This part carries a servo motor's stator and front bearing and bolts to the vehicle. Datum: mounting face, z rearward on the shaft axis, x to the cable side.

- Vehicle: 60 square, pilot 50 h7 x 3, four M5 on a 70 circle, diagonal, heads behind.
- Seal 28 x 4 from z -2.6; wave washer from 2.4; floating bearing 35 x 11 from 4, loaded 417 N across.
- Stator 55.08 x 20 from z 16.5, end turns from 12.9, 2 mm pin at y 1.4, z 34.6; torque 1.9 N m.
- Rear shield at z 50: spigot 54.98 x 5, O-ring 55 x 1, M3 at (16.6, 26.4) and each 90°, 2 mm pin at (-12.9, 27.3).
- Lead box at x 30, z 38.8: 30 x 21.2, M2 on 24 x 16.4; plug 11 x 3.6 at z 43.9; M3 earth screw at y 7.2, z 37.4.

IP65; 20,000 a year.

Flange, barrel and bearing boss have to be one sealed piece, and 20,000 a year pays for a die, so I cast it in A380 with 0.5° of draft outside and about 0.5 mm of stock on the turned faces. Stator bore and bearing seat are cut in one chucking; pilot and seal bore are turned off them, so the shaft runs true to the pilot.

The 55 mm bore leaves about 2.4 mm of wall at the flats in front and 2.1 mm at the rear, or 1.3 mm over the O-ring's groove. It grips the 55.08 mm stator once the housing, warmed for assembly, cools. That grip isn't enough alone: at 100 °C the aluminium outgrows the steel by about 0.04 mm, and the smallest rim, 55.02 mm, is loose in the largest H7 bore, 55.03 mm, even when cold. So the stator goes in with a film of retaining compound on its rim, which holds it hot. Corner reliefs begin 20 mm from the middle, so an 8.5 mm M5 head has about 0.5 mm beside it.

The bearing sits in a 40 mm boss with 2.5 mm of wall and four ribs. The boss stops at z 12.5, 0.4 mm short of the end turns. Its 35.01 mm seat lets the outer ring slide. The lead box gets a level seat, with a 12.4 x 5 mm window for the plug.

CAD program (build123d, mm):

```python
"""Housing."""

import math
from functools import cache
from build123d import *

UP = (Align.CENTER, Align.CENTER, Align.MIN)
FRAME = 60
FLANGE_T, FLANGE_R, FLANGE_EDGE_R = 6, 4, 0.6
BOLT_CIRCLE, BOLT_HOLE, BOLT_SINK = 70, 5.5, 6.7
PILOT_D, PILOT_H = 49.99, 3
RIM_ID, PILOT_FACE = 44, -2.6
POCKET_ID, POCKET_FLOOR, POCKET_RIB = 38, 0.5, 7
HOUSING_L = 50
DRAFT = 0.5  # of the outside along the shaft, to leave the die
RELIEF, RELIEF_R, EDGE_R = 20, 4.5, 1.5  # corner reliefs: wall from the middle, root radius, edge radius
STUB_L, STUB_R = 7.5, 0.4  # the reliefs' edges stay square next to the flange
STOCK = 0.5  # on cast faces that are machined
CORE_DRAFT, ROOT_R = 1.5, 0.5  # of cores, and in their corners
LEAD_IN = 0.4
FRONT_WALL, BOSS_D, BOSS_END = 4, 40, 12.5  # inner face of the flange, bearing boss
RIB_T, RIB_END = 2.2, 10
STATOR_STOP_D = 53.4
LOBE_SCREW = (16.6, 26.4)  # in the lobes beside the reliefs
SEAT_X, SEAT_Z = FRAME / 2, 38.8  # the lead box's seat
WINDOW_W, WINDOW_L = 12.4, 5  # for the phase plug, wholly behind the stack
EARTH_Y, EARTH_Z, EARTH_BOSS_D, EARTH_BOSS_H = 7.2, 37.4, 6, 2
PIN_D = 2
STATOR_PIN_Z, STATOR_PIN_L, STATOR_PIN_BOSS_D, STATOR_PIN_BOSS_H = 34.6, 4, 4.4, 0.9  # ISO 8746 2 x 4
SHIELD_PIN_AT = (-12.9, 27.3)
SHIELD_PIN_DEEP = 4.5
SHIELD_TAP = (3, 2.5, 7.5, 9)
BOX_TAP = (2, 1.6, 3.5, 4.2)
M3 = 3
DRILL_POINT = 140
SEAL = (15, 28, 4)
SEAL_STOP_D = 23
WAVE_Z = 2.4
FRONT_BEARING = (15, 35, 11)
FRONT_SEAT_D = FRONT_BEARING[1] + 0.01  # H6: the outer ring slides
STATOR_TURN = 3  # sets the phase socket's pins midway between two coil ends
STATOR_D = 55
SHEET, SHEETS = 0.5, 40
STACK = SHEET * SHEETS
STACK_Z = 16.5
STACK_END = STACK_Z + STACK
CLOCK_NOTCH_DEEP = 0.7
FORMER_H = 3.6
BOARD_T = 1.2
BOARD_Z = STACK_END + FORMER_H
PHASE_SOCKET_H = 4.2
PHASE_SOCKET_FEET = 0.5
PHASE_Z = BOARD_Z + BOARD_T + PHASE_SOCKET_FEET + PHASE_SOCKET_H / 2
BODY_GROOVE_D = 56.5
BODY_GROOVE_W = 1.4
BOX_FLANGE_W = 30
BOX_FLANGE_L = 21.2
BOX_FLANGE_R = 3
BOX_SCREWS = (24, 16.4)


def slope(length, angle):
    return length * math.tan(math.radians(angle))


def polar(radius, angle):
    return radius * math.cos(math.radians(angle)), radius * math.sin(math.radians(angle))


def pinwheel(x, y):
    return [(x, y), (-y, x), (-x, -y), (y, -x)]


SHIELD_SCREWS = pinwheel(*LOBE_SCREW)
BOLTS = pinwheel(*polar(BOLT_CIRCLE / 2, 45))
BOX_HOLES = [(i * BOX_SCREWS[0] / 2, j * BOX_SCREWS[1] / 2) for i, j in ((1, 1), (-1, 1), (-1, -1), (1, -1))]
STATOR_PIN_Y = polar((STATOR_D - CLOCK_NOTCH_DEEP) / 2, STATOR_TURN)[1]
SEAT = Plane((SEAT_X, 0, SEAT_Z), x_dir=(0, 1, 0), z_dir=(1, 0, 0))
EARTH = Plane((SEAT_X + EARTH_BOSS_H, EARTH_Y, EARTH_Z), x_dir=(0, 0, 1), z_dir=(1, 0, 0))
STATOR_PIN = Plane((SEAT_X + STATOR_PIN_BOSS_H, STATOR_PIN_Y, STATOR_PIN_Z), x_dir=(0, 1, 0), z_dir=(1, 0, 0))


def turned(*points):
    """The solid of revolution about z of an outline of (diameter, z) points."""
    with BuildPart() as solid:
        with BuildSketch(Plane.XZ):
            with BuildLine():
                Polyline(*[(d / 2, z) for d, z in points], close=True)
            make_face()
        revolve(axis=Axis.Z)
    return solid.part


def drafted(sketch, height, angle):
    """A sketch extruded with draft: it narrows by that angle as it leaves its plane."""
    face = sketch.faces()[0]
    pull = face.normal_at() * math.copysign(1, height)
    prisms = [Solid.extrude(f, pull * abs(height)) for f in sketch.faces()]
    return Part([p.draft(p.faces().filter_by(lambda f: abs(f.normal_at().dot(pull)) < 0.01), Plane(face.center(), z_dir=pull), angle) for p in prisms])


def circles(shape, *places):
    """The full circular edges at these (diameter, z)."""
    rounds = [e for e in shape.edges().filter_by(GeomType.CIRCLE) if e.is_closed]
    return [min(rounds, key=lambda e: abs(2 * e.radius - d) + 10 * abs(e.arc_center.Z - z)) for d, z in places]


def tapped_hole(thread, drill, thread_depth, depth):
    """A blind tapped hole that goes down from z = 0."""
    return turned((0, 0), (thread, 0), (thread, -thread_depth), (drill, -thread_depth), (drill, -depth), (0, -depth - slope(drill / 2, 90 - DRILL_POINT / 2)))


def drilled_hole(drill, depth):
    """A blind hole that goes down from z = 0."""
    return turned((0, 0), (drill, 0), (drill, -depth), (0, -depth - slope(drill / 2, 90 - DRILL_POINT / 2)))


def frame_section(z=0, edge=EDGE_R):
    """The housing's outline, a square with four corner reliefs, as large as it is at z."""
    inset = slope(z, DRAFT)
    half, wall = FRAME / 2 - inset, RELIEF - inset
    with BuildSketch() as section:
        Rectangle(2 * half, 2 * half)
        with Locations(*pinwheel(wall + half / 2, wall + half / 2)):
            RectangleRounded(half, half, RELIEF_R + inset, mode=Mode.SUBTRACT)
        fillet([v for v in section.vertices() if max(abs(v.X), abs(v.Y)) > half - 0.01], edge - inset)
    return section.sketch


def seat_outline():
    with BuildSketch() as outline:
        RectangleRounded(BOX_FLANGE_W, BOX_FLANGE_L, BOX_FLANGE_R)
    return outline.sketch


def housing_room():
    """What the die's main core leaves hollow: stator bore, end-winding room round the bearing boss and its ribs, bearing bore."""
    back = HOUSING_L + STOCK
    mouth, seat = STATOR_D - STOCK, FRONT_BEARING[1] - 1.2 * STOCK
    floor = mouth - (mouth - STATOR_STOP_D) * (back - FRONT_WALL) / (back - STACK_Z)
    boss_root = BOSS_D + 2 * slope(BOSS_END - FRONT_WALL, 2 * CORE_DRAFT)
    with BuildPart() as room:
        add(turned((0, back), (mouth, back), (floor, FRONT_WALL), (boss_root, FRONT_WALL), (BOSS_D, BOSS_END), (seat, BOSS_END),
                   (seat - 2 * slope(BOSS_END - WAVE_Z, CORE_DRAFT), WAVE_Z + STOCK), (0, WAVE_Z + STOCK)))
        fillet(room.edges().filter_by_position(Axis.Z, FRONT_WALL - 0.01, FRONT_WALL + 0.01), 1.2)
        fillet(circles(room, (seat, WAVE_Z + STOCK)), ROOT_R)
        with BuildSketch(Plane.XY.offset(FRONT_WALL - 1), mode=Mode.PRIVATE) as ribs:
            with PolarLocations((BOSS_D + STATOR_STOP_D) / 4, 4):
                Rectangle((STATOR_STOP_D - BOSS_D) / 2 + 3, RIB_T + 2 * slope(RIB_END - FRONT_WALL, 2))
        add(drafted(ribs.sketch, RIB_END - FRONT_WALL + 1, 2), mode=Mode.SUBTRACT)
        flanks = [f for f in room.faces().filter_by(GeomType.PLANE) if abs(f.normal_at().Z) < 0.1]
        fillet([e for f in flanks for e in f.edges() if e.center().Z < RIB_END - 0.01], ROOT_R)
    return room.part


@cache
def housing_casting():
    nose, pilot = -PILOT_H - STOCK, PILOT_D + 2 * STOCK
    with BuildPart() as casting:
        with BuildSketch(Plane.XY.offset(-STOCK), mode=Mode.PRIVATE) as flange:
            RectangleRounded(FRAME + 2 * slope(STOCK, DRAFT), FRAME + 2 * slope(STOCK, DRAFT), FLANGE_R)
        add(drafted(flange.sketch, FLANGE_T + STOCK, DRAFT))
        fillet(casting.edges().group_by(Axis.Z)[-1], FLANGE_EDGE_R)
        add(drafted(frame_section(edge=STUB_R), STUB_L, DRAFT))
        add(drafted(frame_section(), HOUSING_L + STOCK, DRAFT))
        add(turned((0, PILOT_FACE), (RIM_ID, PILOT_FACE), (RIM_ID + 0.1, nose), (pilot, nose), (pilot + 0.3, -STOCK), (0, -STOCK)))
        with BuildSketch(Plane.XY.offset(PILOT_FACE), mode=Mode.PRIVATE) as pockets:
            Circle(RIM_ID / 2 - 0.1)
            Circle(POCKET_ID / 2, mode=Mode.SUBTRACT)
            with PolarLocations(0, 2, 45, 180):
                Rectangle(FRAME, POCKET_RIB, mode=Mode.SUBTRACT)
            fillet(pockets.vertices(), 0.8)
        add(drafted(pockets.sketch, POCKET_FLOOR - PILOT_FACE, 6), mode=Mode.SUBTRACT)
        fillet(casting.edges().filter_by_position(Axis.Z, POCKET_FLOOR - 0.01, POCKET_FLOOR + 0.01), ROOT_R)
        seal_floor = PILOT_FACE + SEAL[2] - STOCK
        add(turned((0, PILOT_FACE), (SEAL[1] - 1.6 * STOCK, PILOT_FACE), (SEAL[1] - 2.4 * STOCK, seal_floor), (SEAL_STOP_D - 1.6 * STOCK, seal_floor),
                   (SEAL_STOP_D - 2.2 * STOCK, WAVE_Z + STOCK), (0, WAVE_Z + STOCK)), mode=Mode.SUBTRACT)
        add(housing_room(), mode=Mode.SUBTRACT)
        fillet(circles(casting, (pilot, -STOCK), (SEAL[1] - 2.4 * STOCK, seal_floor)), ROOT_R)
        # Level seat for the lead box, with the bosses for earth screw and stator pin, and the window
        extrude(SEAT * seat_outline(), amount=-1)
        with Locations(SEAT * Pos(EARTH_Y, EARTH_Z - SEAT_Z)):
            Cone(EARTH_BOSS_D / 2, EARTH_BOSS_D / 2 - 0.15, EARTH_BOSS_H, align=UP)
        with Locations(SEAT * Pos(STATOR_PIN_Y, STATOR_PIN_Z - SEAT_Z)):
            Cone(STATOR_PIN_BOSS_D / 2, STATOR_PIN_BOSS_D / 2 - 0.1, STATOR_PIN_BOSS_H, align=UP)
        with BuildSketch(SEAT, mode=Mode.PRIVATE) as window:
            with Locations((0, PHASE_Z - SEAT_Z)):
                RectangleRounded(WINDOW_W, WINDOW_L, 1)
        add(drafted(window.sketch, -4.5, 5), mode=Mode.SUBTRACT)
    return casting.part


PILOT_CUT = [(PILOT_D - 1.2, -PILOT_H), (PILOT_D, -PILOT_H + 0.6), (PILOT_D, 0)]
SEAL_CUT = [(SEAL[1] + 0.4, PILOT_FACE), (SEAL[1], PILOT_FACE + 0.55), (SEAL[1], PILOT_FACE + SEAL[2]), (SEAL_STOP_D, PILOT_FACE + SEAL[2])]
STATOR_CUT = [(BODY_GROOVE_D + 0.3, HOUSING_L), (BODY_GROOVE_D, HOUSING_L - 0.3), (BODY_GROOVE_D, HOUSING_L - BODY_GROOVE_W), (STATOR_D + 0.4, HOUSING_L - BODY_GROOVE_W),
              (STATOR_D, HOUSING_L - BODY_GROOVE_W - LEAD_IN), (STATOR_D, STACK_Z)]
BEARING_CUT = [(FRONT_SEAT_D + 2 * LEAD_IN, BOSS_END), (FRONT_SEAT_D, BOSS_END - LEAD_IN), (FRONT_SEAT_D, WAVE_Z), (SEAL_STOP_D, WAVE_Z)]

with BuildPart() as housing:
    add(housing_casting())
    add(turned((0, -5), (0, -PILOT_H), *PILOT_CUT, (2 * FRAME, 0), (2 * FRAME, -5)), mode=Mode.SUBTRACT)
    add(turned((0, PILOT_FACE), *SEAL_CUT, *reversed(BEARING_CUT), (0, BOSS_END)), mode=Mode.SUBTRACT)
    add(turned((0, HOUSING_L + 2), (2 * FRAME, HOUSING_L + 2), (2 * FRAME, HOUSING_L), *STATOR_CUT, (0, STACK_Z)), mode=Mode.SUBTRACT)
    with Locations(*[Location((x, y, 0), (180, 0, 0)) for x, y in BOLTS]):
        CounterSinkHole(BOLT_HOLE / 2, BOLT_SINK / 2, FLANGE_T + 1, 90)
    with Locations(*[(x, y, HOUSING_L) for x, y in SHIELD_SCREWS]):
        add(tapped_hole(*SHIELD_TAP), mode=Mode.SUBTRACT)
    with Locations(*[SEAT * Pos(x, y) for x, y in BOX_HOLES]):
        add(tapped_hole(*BOX_TAP), mode=Mode.SUBTRACT)
    with Locations(EARTH):
        Cylinder(M3 / 2, 14, mode=Mode.SUBTRACT)
    with Locations(STATOR_PIN):
        Cylinder(PIN_D / 2, 2 * STATOR_PIN_L, mode=Mode.SUBTRACT)
    with Locations((*SHIELD_PIN_AT, HOUSING_L)):
        add(drilled_hole(PIN_D, SHIELD_PIN_DEEP), mode=Mode.SUBTRACT)

result = housing.part
```
